The first power semiconductor in a 2,500 W converter turns its mains input into pulsating DC.

Requirements:
- Input 200 to 250 V, 50/60 Hz, up to 14 A, continuous.
- Mounted upright against a heat sink by one M3 screw, 20.25 mm above the board. An insulating pad covers the sink up to 30 mm high.
- Along the sink there are 15 mm from the screw to the sink's end, and 16 mm on the other side to the next device.
- Leads go straight down into the board.
- The sink may reach 100 °C.
- One per converter, 30,000 a year.

All four diodes fit in one single-in-line package, which needs one screw and one seat; separate diodes would need four. I buy a 35 A, 800 V bridge. The peak input is 250 x 1.414 = 354 V, so the voltage rating leaves more than a factor of two for mains surges.

Two diodes always conduct. The mean current is 0.9 x 14 = 12.6 A, and at about 0.8 V each the loss is 2 x 0.8 x 12.6 = 20 W. That is why it belongs on the sink.

The body is 30 mm wide, 20 mm high and 5 mm thick. It ends flush with the sink on one side and 1 mm from the next device on the other. Its top is at 29.25 mm, still on the pad. Four leads in one row drop to the board, and a 3.5 mm hole takes the screw.

The model, in OpenSCAD:

```openscad
// Bridge rectifier.

$fn = 96;

LEAD_L = 2.8;
SEAT_Z = 20.25;
DEVICE_T = 5;
LEAD_X = 2.4;
// lead diameter, (x, y) of each lead
d = 1.3;
points = [for (y = [-12.5, -2.5, 5, 12.5]) [0, y]];

eps = 0.01;

// A single-in-line bridge; z = 0 is the board's top.
module make_device(width, below, above) {
    // leads, sunk into the body by eps
    for (p = points)
        translate([p[0], p[1], -LEAD_L])
            cylinder(d = d, h = LEAD_L + SEAT_Z - below + eps);

    translate([-LEAD_X, 0, SEAT_Z])
        rotate([90, 0, 90])
            linear_extrude(DEVICE_T)
                difference() {
                    translate([0, (above - below) / 2])
                        square([width, below + above], center = true);
                    circle(1.75);
                }
}

make_device(30, 11, 9);
```
